This plate is the belly of a quadcopter frame and its power board: it joins arms, landing legs and battery rails, and takes 16.8 V to four 20 A speed controllers. From its centre, each arm on the 45° diagonals has two M2.5 threads 64 mm out and 10.4 mm to either side. Leg flanges centre on (±43, 0) with M2.5 threads on 25 × 27 mm and two 2.8 mm pins 25 mm apart along x. Rail hangers stand at (±30, ±65.3), each with a 4 mm spigot, 2.5 mm screws 6.5 mm to either side along x, and a foot 19.6 × 6 mm. A flight controller needs M3 on a 45 mm square. A landing puts 53 N on one leg, and each arm carries 15 N of thrust 242.5 mm out. The arms are also screwed to a top plate, 19.3 mm above this one, and the two plates together hold them against tipping. It works outdoors; 20,000 are needed a year.

One flat sheet can be both structure and circuit if it insulates, so it is 1.6 mm FR4, drilled and routed as a circuit board. A bare sheet would carry none of the 20 A to each controller, 80 A in all, so each face has one pole in 70 µm copper: plus on the pad side, minus on the other. The battery's pads lie in the middle, and a plus and a minus pad near each arm. Plated 1 mm holes bring the minus pole to its pads, nine for each controller and 36 for the battery. With 25 µm walls, nine holes have 0.7 mm² of copper, against 0.56 mm² in a branch. Each 20 A branch needs at least 8 mm of width, which it has at its narrowest. By the IPC-2221 formula it then warms by about 13 K alone, and by about 20 K with the other pole's 20 A behind it. Copper must stay 1 mm clear of the 4.5 mm screw heads, because a short across the battery can start a fire; it stays over 5 mm clear, and solder mask covers all of it but the pads. Screws in the M3 holes must be nylon, since steel ones on wide washers could join the two poles. The outline, 118 × 196 mm, follows what it carries. The diagonal corners cover the arm screws. Ears reach x = ±40 mm because a hanger's foot ends at 39.8 mm. Narrower slotted tabs run on to y = ±98 mm.

Screws for arms, legs and hangers pass 2.7 mm holes. The hangers' 4 mm spigots enter 4.2 mm holes and the legs' 2.8 mm pins enter 3.0 mm holes, which places these pieces before their screws go in. The controller's square has 3.2 mm holes, and there is a spare 36.5 mm square. Two windows and several tie slots open the middle. Flexing between a leg flange and the nearest arm screws in a hard landing needs a drop test.

CAD program (build123d, mm):

```python
"""Bottom plate. The power board with its copper, pad side up."""

from build123d import *

ARM_ANGLES = (45, 135, 225, 315)
BOARD_T = 1.6
SCREW_HOLE = 2.7
M3_HOLE = 3.2
SCREW_X = 64.0
POST_Y = 10.4
PLATE_X, PLATE_CORNER_Y, EAR_X, EAR_ROOT_Y, EAR_Y, TAB_X, TAB_Y = 59.0, 39.0, 40.0, 58.0, 69.5, 28.2, 98.0
PLATE_CORNER_R, TAB_CORNER_R = 2.0, 5.0
WINDOW_Y, WINDOW_SIZE, WINDOW_CORNER_R = 45.3, (20.5, 11.5), 2.8
TAB_SLOT_X, TAB_SLOT_END, SIDE_SLOT, MID_SLOT = 17.0, 93.0, (37.0, 4.2), (34.0, 3.2)
TIE_SLOT, TIE_SLOT_Y, TIE_SLOT_X = (11.0, 1.5), 22.6, 15.5
SPARE_HOLE_Y, SPARE_SQUARE, CONTROLLER_SQUARE = 31.0, 36.5, 45.0  # the buyer's power module or controller: M3 on a 45 square
SIDE_HOLE_X, SIDE_HOLE_D = 44.5, 14.0
RAIL_X = 30.0
HANGER_Y = 65.3
HANGER_SCREW_X = 6.5
SPIGOT_HOLE = 4.2
LEG_X = 42.5
FLANGE_X = 43.0
FLANGE_PITCH = (25.0, 27.0)
DOWEL_HOLE = 3.0
COPPER_T, PAD_T, PAD_GAP = 0.07, 0.1, 1.5  # the pads are tinned; solder mask covers the rest
COPPER = [(14.2, 20.0), (30.5, 36.0), (30.5, 51.0), (22.5, 51.0), (22.5, 41.0), (6.0, 26.0), (6.0, 21.0)]  # a quarter of each pole: 8 wide or more for 20 A
PACK_PAD_X, PACK_PAD = 8.0, 11.0  # the battery's pads: minus at +x, plus at -x
FEED_PLUS, FEED_MINUS, FEED_PAD = (26.5, 40.0), (26.5, 47.5), 5.5  # the controllers' pads, at each arm
PLATED_HOLE, PLATED_PITCH = 1.0, 1.7  # 25 µm walls


def four_corners(quarter):
    """An outline from its points in the first quadrant."""
    half = [*quarter, *((-x, y) for x, y in reversed(quarter))]
    return [*half, *((-x, -y) for x, y in half)]


def on_arms(*spots):
    """Where spots of an arm lie in the frame, for all four arms."""
    return [tuple(Vector(x, y).rotate(Axis.Z, a))[:2] for a in ARM_ANGLES for x, y in spots]


POST_SPOTS = [(SCREW_X, POST_Y), (SCREW_X, -POST_Y)]
HANGER_SPOTS = four_corners([(RAIL_X, HANGER_Y)])
HANGER_SCREW_SPOTS = [(x + s * HANGER_SCREW_X, y) for x, y in HANGER_SPOTS for s in (1, -1)]
FLANGE_SPOTS = [(FLANGE_X - LEG_X + x, y) for x, y in four_corners([(FLANGE_PITCH[0] / 2, FLANGE_PITCH[1] / 2)])]
FLANGE_SCREW_SPOTS = [(s * (LEG_X + x), y) for s in (1, -1) for x, y in FLANGE_SPOTS]
DOWEL_SPOTS = [(FLANGE_X - LEG_X + s * FLANGE_PITCH[0] / 2, 0) for s in (1, -1)]
DOWEL_HOLE_SPOTS = [(s * (LEG_X + x), y) for s in (1, -1) for x, y in DOWEL_SPOTS]
CONTROLLER_SPOTS = four_corners([(CONTROLLER_SQUARE / 2, CONTROLLER_SQUARE / 2)])
PLUS_SPOTS, MINUS_SPOTS = four_corners([FEED_PLUS]), four_corners([FEED_MINUS])

with BuildPart() as plate:
    with BuildSketch() as outline:
        Polygon(*four_corners([(PLATE_X, PLATE_CORNER_Y), (EAR_X, EAR_ROOT_Y), (EAR_X, EAR_Y), (TAB_X, EAR_Y), (TAB_X, TAB_Y)]), align=None)
        fillet([v for v in outline.vertices() if abs(v.Y) < EAR_Y + 1], PLATE_CORNER_R)
        fillet([v for v in outline.vertices() if abs(v.Y) > TAB_Y - 1], TAB_CORNER_R)
    extrude(amount=BOARD_T)
    with BuildSketch():
        with GridLocations(0, 2 * WINDOW_Y, 1, 2):
            RectangleRounded(*WINDOW_SIZE, WINDOW_CORNER_R)
        with GridLocations(2 * TAB_SLOT_X, 2 * TAB_SLOT_END - SIDE_SLOT[0], 2, 2):
            SlotOverall(*SIDE_SLOT, rotation=90)
        with GridLocations(0, 2 * TAB_SLOT_END - MID_SLOT[0], 1, 2):
            SlotOverall(*MID_SLOT, rotation=90)
        with GridLocations(0, 2 * TIE_SLOT_Y, 1, 2):
            SlotOverall(*TIE_SLOT)
        with GridLocations(2 * TIE_SLOT_X, 0, 2, 1):
            SlotOverall(*TIE_SLOT, rotation=90)
        with Locations((SIDE_HOLE_X, 0)):
            Circle(SIDE_HOLE_D / 2)
    extrude(amount=BOARD_T, mode=Mode.SUBTRACT)
    with Locations(on_arms(*POST_SPOTS) + HANGER_SCREW_SPOTS + FLANGE_SCREW_SPOTS):
        Hole(SCREW_HOLE / 2)
    with Locations(HANGER_SPOTS):
        Hole(SPIGOT_HOLE / 2)
    with Locations(DOWEL_HOLE_SPOTS):
        Hole(DOWEL_HOLE / 2)
    with Locations(CONTROLLER_SPOTS + four_corners([(SPARE_SQUARE / 2, SPARE_SQUARE / 2)]) + [(0, SPARE_HOLE_Y), (0, -SPARE_HOLE_Y)]):
        Hole(M3_HOLE / 2)
    # The minus pole, on the face away from the pads
    with BuildSketch():
        Polygon(*four_corners(COPPER), align=None)
    extrude(amount=-COPPER_T)
    # The plus pole, which keeps off the minus pads
    with BuildSketch(Plane.XY.offset(BOARD_T)):
        Polygon(*four_corners(COPPER), align=None)
        with Locations((PACK_PAD_X, 0)):
            Rectangle(PACK_PAD + 2 * PAD_GAP, PACK_PAD + 2 * PAD_GAP, mode=Mode.SUBTRACT)
        with Locations(MINUS_SPOTS):
            Rectangle(FEED_PAD + 2 * PAD_GAP, FEED_PAD + 2 * PAD_GAP, mode=Mode.SUBTRACT)
    extrude(amount=COPPER_T)
    with BuildSketch(Plane.XY.offset(BOARD_T)):
        with Locations([(PACK_PAD_X, 0), (-PACK_PAD_X, 0)]):
            Rectangle(PACK_PAD, PACK_PAD)
        with Locations(PLUS_SPOTS + MINUS_SPOTS):
            Rectangle(FEED_PAD, FEED_PAD)
    extrude(amount=PAD_T)
    # Plated holes from the minus pads to their pole
    with Locations((PACK_PAD_X, 0)):
        with GridLocations(PLATED_PITCH, PLATED_PITCH, 6, 6):
            Hole(PLATED_HOLE / 2)
    with Locations(MINUS_SPOTS):
        with GridLocations(PLATED_PITCH, PLATED_PITCH, 3, 3):
            Hole(PLATED_HOLE / 2)

result = plate.part
```
